The first link of a robot's finger, between knuckle and middle joint. Datum: knuckle axis as x, the straight finger along −z, palm toward −y.

- Knuckle: the servo's head, 8 mm wide and 16 round, stays with the palm. A 3 mm square shaft through it turns the finger by a 1.5 mm steel horn at each end, between 7 and 8.5 mm off the middle. Each horn is a drop shape, 4 mm in radius at the shaft and 2 mm at 8 mm along the finger.
- Middle joint: 38 mm along, on a 3 mm pin that is 18 mm long and must stay fast here. The fingertip's boss lies between x −5.75 and 4.
- A steel link between x 4.3 and 5.5 crosses from the palm's side of the knuckle to the back of the middle joint.
- A rubber pad, 9 × 14 mm, faces the palm.
- The fingers stand 20 mm apart and curl 90°.
- Torque 0.5 N m at peak. 500 a year.

Both ends must straddle something, so the link is a bone with a fork at each end: 18 mm wide, which leaves 2 mm to the next finger, with 3 mm cheeks and a 12 mm gap. The back stays closed between the joints and ties the cheeks together.

Between the forks a solid core fills the gap from x −6 to 3.7. It stiffens the link and gives the pad a flat seat. The 2.3 mm left beside it is the lane for the steel link.

At the knuckle the shaft passes through a 3.5 mm square without touching. Torque enters only through the horns, in pockets with 0.2 mm of play for glue. With the finger straight, 0.5 N m puts up to 37 N on the middle joint's pin, the link's push included, which nylon carries easily. That hole is reamed to 2.97 mm, so the pin's knurled end holds.

The enclosed pockets and lane suit powder printing in PA12. The outside edges are rounded by 6.5 mm, and the piece is painted.

CAD program (OpenSCAD, mm):

```openscad
// Inner phalanx. A rounded bone with a closed back and a fork at each end.

$fn = 96;

PIN_FIT = 0.03;  // under a knurled pin that is pressed into a reamed hole in nylon
PHALANX = 38;
FINGER_WIDTH = 18;
FINGER_GAP = 12;
FINGER_ROUND = 6.5;
LINK_X = 4.3;
FINGER_PIN = 3;
KEY = 3;
HORN = 1.5;
KEY_CLIP = [1.9, 4.5, 0.5];
KEY_SQUARE = FINGER_WIDTH - 2 * KEY_CLIP[2];

half = FINGER_WIDTH / 2;
gap = FINGER_GAP / 2;
eps = 0.01;

module oblong(u0, u1, v0, v1) {
    translate([u0, v0]) square([u1 - u0, v1 - v0]);
}

// An outline in (y, z), extruded along x.
module prism(start, end) {
    translate([start, 0, 0])
        rotate([90, 0, 90])
            linear_extrude(end - start) children();
}

// A disc across the finger, with both rims rounded.
module knuckle(radius) {
    u = radius - FINGER_ROUND;
    v = half - FINGER_ROUND;
    steps = $fn / 4;
    rotate([0, 90, 0])
        rotate_extrude()
            polygon([
                [0, -half],
                for (k = [0 : steps])
                    let (a = -90 + 90 * k / steps)
                        [u + FINGER_ROUND * cos(a), -v + FINGER_ROUND * sin(a)],
                for (k = [0 : steps])
                    let (a = 90 * k / steps)
                        [u + FINGER_ROUND * cos(a), v + FINGER_ROUND * sin(a)],
                [0, half]
            ]);
}

module key_hole(play) {
    square(KEY + play, center = true);
}

module horn_line(play = 0) {
    hull() {
        circle(4 + play);
        translate([0, -8]) circle(2 + play);
    }
}

module horn_seats() {
    prism(-half - eps, half + eps) key_hole(0.5);
    for (side = [0, 1])
        mirror([side, 0, 0])
            prism(KEY_SQUARE / 2 - HORN, KEY_SQUARE / 2 + 2 * HORN) horn_line(0.2);
}

// The space between the cheeks, around the closed back and the block behind the link.
module fork_gaps() {
    difference() {
        prism(-gap, gap)
            polygon([[12, 12], [12, -9], [5, -9], [5, -22], [6.2, -29], [12, -29], [12, -50], [-12, -50], [-12, 12]]);
        prism(-gap - eps, LINK_X - 0.6) oblong(-7, 12, -27, -12);
    }
}

module phalanx() {
    difference() {
        hull() {
            knuckle(8.5);
            translate([0, 0, -PHALANX]) knuckle(8);
        }
        fork_gaps();
        horn_seats();
        translate([0, 0, -PHALANX])
            rotate([0, 90, 0])
                cylinder(d = FINGER_PIN - PIN_FIT, h = FINGER_WIDTH + 2 * eps, center = true);
    }
}

phalanx();
```
